Two walls of a spacecraft's body meet at a right angle, and something must join them along the corner. Take the line where their inner faces meet as the datum, and mid-height as zero. The decks above and below leave 2,770 mm between them.

Each wall has M5 screws 24 mm from the corner line, at heights of -1280, -1030, -740, -200, 200, 500, 880, 1030 and 1290 mm. They reach 11 mm past the wall's inner face, and each may pull with 1.4 kN at launch. The deck rails stop 41 mm from the corner line on both walls. Heat pipes lie on each wall from 40.05 mm outward and cut across the corner, so also stay inside a straight line that joins the points 48.1 mm out on each wall. The walls must come off again for service. There are four such corners on the one craft that we build a year.

The job is a long, straight right angle with threads in both faces, which a standard section already gives. I saw 40 x 40 x 8 mm angle in 6061-T6 to length, and tap it in a jig from its outer faces, so that the holes match the walls. A post of the full 2,770 mm would have no play between the decks, so a cut that is half a millimetre long would hold the upper deck off its seat. Its length is therefore 2,769 ± 0.5 mm, which leaves 0.5 to 1.5 mm of play; the holes keep their heights from the middle.

The 8 mm leg gives an M5 screw 1.6 diameters of thread, so no nuts are needed behind a closed wall. At 1.4 kN that thread sees about 25 MPa in shear. Left 40 mm out, the toes would end just short of the heat pipes' feet, and their inner corners would lie at 40 + 8 = 48 mm, just inside the heat pipes' line. The gaps to the heat pipes would be only 0.05 and 0.07 mm, while the legs of extruded angle may be about 0.5 mm too wide and 0.3 mm too thick, so angle that is only sawn may foul the heat pipes. So I mill the toes back to 39.9 ± 0.1 mm from the heel, and chamfer their inner edges by 1 mm; a leg that comes narrower is only chamfered. That leaves at least 0.05 mm to the heat pipes' feet and 1 mm to the rails. Even on a leg 8.3 mm thick, the chamfer's corners lie at 40 + 8.3 - 1 = 47.3 mm at most, which is 0.8 / √2 = 0.57 mm inside the heat pipes' line.

Both legs have their nine holes at the same heights. The screw tips end 11 mm from the outer faces while the holes stand 24 mm from the heel, so crossing screws don't meet. A post weighs 573 mm² x 2,769 mm x 2.7 g/cm³ = 4.3 kg.

CAD program (FreeCAD, mm):

```python
"""Corner post."""

import FreeCAD as App
import Part
from FreeCAD import Vector

BUS_BOTTOM, BUS_TOP = 160, 2980
PANEL = 25  # every sandwich
FLOOR, CEILING = BUS_BOTTOM + PANEL, BUS_TOP - PANEL
ANGLE, ANGLE_WALL, ANGLE_GAUGE = 40, 8, 24  # posts and rails
POST_SCREWS = (-1280, -1030, -740, -200, 200, 500, 880, 1030, 1290)
POST_PLAY = 1  # between the decks, so that a long cut doesn't hold the upper one off its seat
TOE, TOE_CHAMFER = ANGLE - 0.1, 1  # the toes are milled back and chamfered, to clear the heat pipes
length = CEILING - FLOOR - POST_PLAY
holes = POST_SCREWS
both_legs = True

points = [
    (0, 0),
    (TOE, 0),
    (TOE, ANGLE_WALL - TOE_CHAMFER),  # the toes' inner corners lie farthest from the heel
    (TOE - TOE_CHAMFER, ANGLE_WALL),
    (ANGLE_WALL, ANGLE_WALL),
    (ANGLE_WALL, TOE - TOE_CHAMFER),
    (ANGLE_WALL - TOE_CHAMFER, TOE),
    (0, TOE),
    (0, 0),
]
profile = Part.Face(Part.makePolygon([Vector(x, y, -length / 2) for x, y in points]))
bar = profile.extrude(Vector(0, 0, length))

drills = [Part.makeCylinder(2.5, ANGLE_WALL, Vector(ANGLE_GAUGE, 0, z), Vector(0, 1, 0)) for z in holes]
if both_legs:
    drills += [Part.makeCylinder(2.5, ANGLE_WALL, Vector(0, ANGLE_GAUGE, z), Vector(1, 0, 0)) for z in holes]
bar = bar.cut(drills)

result = bar
Part.show(result)
```
